The hopper of a crop drone needs a lid that a gloved hand can open and that keeps liquid in during flight. 3,000 a year.

Datum: the neck's top face, its middle across x, and its rear face for y.
- Neck: 296 mm wide at y = 55, its sides falling away to 291 mm at the corners, 200 mm deep, corners cut 16 mm. Filler opening: x ±128, y 15 to 185, corners rounded 22 mm.
- Seal: a foam ring 4.5 mm wide, glued to the lid 7 mm in from the neck's edge. It works at 3 mm height and presses with about 20 kPa.
- Hinges: two straps lying 5.5 mm above the neck, with 3 mm rivets at x = ±52 and ±76, y = 15.
- Catch studs: 7 mm heads on the front face at x = ±105, 29 mm below the top, standing out 3.3 mm.
- A breather that snaps into a 12 mm hole.
- Shutting force at most 50 N. Strong sun, chemicals.

The lid lives in the sun and needs springy catches, so I mould it in ASA, which weathers well unpainted. The catches are part of the moulding, so there are no loose clips.

The seal covers about 4,000 mm², so 20 kPa pushes back with some 80 N. Pressed at the front edge, with the hinges behind, the lid shuts with about 40 N. The 2.5 mm roof must not bow between hinges and catches. A 14 mm deep lip inside the filler and four ribs stiffen it, and a 12 mm skirt round the neck sheds rain.

The four hinge rivets go through the roof 3.5 mm inside the seal's inner edge, on the wet side. With rivets set dry in the 3.1 mm holes, the lid would seep there when the liquid splashes. So I use solid rivets, set in a sealant that stands the chemicals. Their factory heads go under the roof, and their tails are closed on the metal straps, which spares the ASA. The heads under the roof may be 2 mm high at most, as the neck's rim lies only 3 mm below it; the tail of a closed-end blind rivet would strike the rim and keep the lid from shutting.

Each catch hangs from the skirt and has an 8 mm eye for its stud. It bends out 1.8 mm over about 20 mm, a strain near 1.7%, which is enough to need a life test. Its foot flares for lead-in and ends in a lift tab for a glove. The catch's edges lean 3°, so cavity and core can shut on each other without a slide. The eyes are drilled afterwards.

The model, in build123d:

```python
"""Lid. Here y = 0 lies 55 mm ahead of the neck's rear face, and z = 0 is the roof's underside, 3 mm above the neck's top.
TANK_TOP, LID_Z and CATCH_Z are heights over the ground on which the drone stands."""

import math
from functools import cache
from build123d import *

DRAFT = 1
WALL_ROUND, ROOT_ROUND = 0.5, 0.25  # inside radii, in walls: between roof and skirt, and at the lip's root
STUD_HOLE = 12
MOUTH = (148, -55, 145, 16)
FILLER = (-128, 128, -40, 130, 22)  # opening under the lid
TANK_R = 14
TANK_TOP = 1043
CROWN = 2.5
LID_WALL = 2.5
LID_SKIRT = 12
LID_GAP = 1.5
SEAL_T = 3
LID_Z = TANK_TOP + SEAL_T
LID_HINGE_X = 64
RIVET_X = 12
HINGE_IN = -40
LID_CATCHES = (105, -105)
CATCH_Z = 1014
CATCH_T = LID_WALL
CATCH_TAB = 26
CATCH_ROWS = [(-LID_SKIRT, 9, 0), (CATCH_Z - LID_Z - 7, 7.5, 0.3), (CATCH_Z - LID_Z - 11, 7.2, 3)]  # height, half width, flare; the edges lean over 3 degrees for the mould's shut-off
CATCH_Y = MOUTH[2] + LID_GAP
VENT_AT = (0, 45)
CUT = Mode.SUBTRACT
ALONG_Y = Plane((0, 0, 0), x_dir=(0, 0, 1), z_dir=(0, 1, 0))  # sketches on it are (z, x)


def tan(angle):
    return math.tan(math.radians(angle))


def outline(points, r=0):
    """A polygon with round corners; a point's third number is its own radius."""
    if sum(a[0] * b[1] - a[1] * b[0] for a, b in zip(points, points[1:] + points[:1])) < 0:
        points = points[::-1]
    with BuildSketch() as flat:
        Polygon(*[p[:2] for p in points], align=None)
        for p in points:
            if radius := p[2] if len(p) > 2 else r:
                fillet(flat.vertices().sort_by_distance((*p[:2], 0))[0], radius)
    return flat.face()


def corners(x0, x1, y0, y1):
    return [(x0, y0), (x1, y0), (x1, y1), (x0, y1)]


def rect(x0, x1, y0, y1, r=0):
    return outline(corners(x0, x1, y0, y1), r)


def both_sides(half):
    return half + [(-x, y) for x, y in half[::-1]]


def inset(points, by):
    """The counter-clockwise polygon with its sides moved inward, all alike or each by its own amount."""
    lines = []
    for k, (a, b) in enumerate(zip(points, points[1:] + points[:1])):
        nx, ny = (b[1] - a[1]) / math.dist(a, b), (a[0] - b[0]) / math.dist(a, b)
        lines.append((nx, ny, nx * a[0] + ny * a[1] - (by[k] if isinstance(by, list) else by)))
    return [((c * e - b * f) / (a * e - b * d), (a * f - c * d) / (a * e - b * d)) for (a, b, c), (d, e, f) in zip(lines[-1:] + lines, lines)]


def pad(face, z0, z1, draft=0, mode=Mode.ADD, on=Plane.XY):
    """Extrudes the sketch from z0 to z1; with draft it narrows toward z1."""
    block = extrude(face, abs(z1 - z0), dir=(0, 0, 1), taper=draft, mode=Mode.PRIVATE)
    add(on.location * Pos(0, 0, z0) * (block if z1 > z0 else block.mirror(Plane.XY)), mode=mode)


def bosses(spots, d, z0, z1, draft=0, mode=Mode.ADD, on=Plane.XY):
    """Round bosses from z0 to z1; with draft they narrow toward z1."""
    high, start = abs(z1 - z0), Plane((0, 0, z0), x_dir=(1, 0, 0), z_dir=(0, 0, z1 - z0))
    one = Solid.make_cone(d / 2, d / 2 - high * tan(draft), high, start) if draft else Solid.make_cylinder(d / 2, high, start)
    add([on.location * Pos(*spot) * one for spot in spots], mode=mode)


def holes(spots, d, z0, z1, draft=0, on=Plane.XY):
    bosses(spots, d, z0, z1, draft, CUT, on)


def stack(levels, mode=Mode.ADD, on=Plane.XY):
    """A faceted loft through (height, sketch) levels."""
    loft([on.offset(z) * face for z, face in levels], ruled=True, mode=mode)


def sharp_edges(piece, side):
    """The edges at which the piece, as built so far, has a sharp outside (side 1) or inside (side -1) corner."""
    def sharp(edge, faces):
        a, b = (face.normal_at(edge @ 0.5) for face in faces)
        return a.get_angle(b) > 20 and side * a.cross(b).dot(edge % 0.5) > 0

    beside = {}
    for face in piece.faces():
        for edge in face.edges():
            beside.setdefault(edge, []).append(face)
    return ShapeList(edge for edge, faces in beside.items() if len(faces) == 2 and sharp(edge, faces))


def inside_corners(piece):
    return sharp_edges(piece, -1)


def tank_corners(half, rear, front, bevel):
    """Chamfered outline, crowned at the sides where the mould parts."""
    return both_sides([(half - CROWN - bevel, rear), (half - CROWN, rear + bevel), (half, 0), (half - CROWN, front - bevel), (half - CROWN - bevel, front)])


def tank_outline(row, by):
    return [p if k in (2, 7) else (*p, TANK_R - by) for k, p in enumerate(inset(tank_corners(*row), by))]


def tank_plan(row, by=0):
    return outline(tank_outline(row, by))


HINGE_RIVETS = [s * LID_HINGE_X + t * RIVET_X for s in (1, -1) for t in (1, -1)]


@cache
def lid_moulding():
    with BuildPart() as lid:
        stack([(-LID_SKIRT, tank_plan(MOUTH, -LID_GAP - LID_WALL)), (LID_WALL, tank_plan(MOUTH, 0.3 - LID_GAP - LID_WALL))])
        fillet(lid.edges().group_by(Axis.Z)[-1], 3)
        stack([(-LID_SKIRT, tank_plan(MOUTH, -LID_GAP)), (0, tank_plan(MOUTH, 0.3 - LID_GAP))], CUT)
        fillet(inside_corners(lid).group_by(Axis.Z)[-1], WALL_ROUND * LID_WALL)
        for x in LID_CATCHES:  # each catch flares for a lead-in, and ends in a lift tab
            stack([(z, rect(x - half, x + half, CATCH_Y + flare, CATCH_Y + flare + CATCH_T)) for z, half, flare in CATCH_ROWS])
            z, half, flare = CATCH_ROWS[-1]
            stack([(z - drop, rect(x - half + drop / 20, x + half - drop / 20, CATCH_Y + flare + drop, CATCH_Y + CATCH_TAB - drop / 20)) for drop in (0, CATCH_T)])
        holes([VENT_AT], STUD_HOLE, 0, LID_WALL)
        with BuildPart():  # a deep lip inside the filler, and ribs, keep the lid flat on its seal
            for by, way, mode in ((5, 1, Mode.ADD), (7.2, -1, CUT)):
                stack([(-deep, outline(inset(corners(*FILLER[:4]), by + way * deep * tan(DRAFT)), FILLER[4] - by)) for deep in (0, 14)], mode)
        fillet(inside_corners(lid).group_by(Axis.Z)[-1], ROOT_ROUND * LID_WALL)
        for x in (-100, -34, 34, 100):
            pad(rect(x - 0.8, x + 0.8, FILLER[2] + 6, FILLER[3] - 6), 0, -7, DRAFT)
        holes([(x, HINGE_IN) for x in HINGE_RIVETS], 3.1, 0, LID_WALL)  # inside the seal: for solid rivets set in sealant
    return lid.part


with BuildPart() as lid:
    add(lid_moulding())
    holes([(CATCH_Z - LID_Z + 0.5, x) for x in LID_CATCHES], 8, MOUTH[2], MOUTH[2] + 10, on=ALONG_Y)

result = lid.part
```
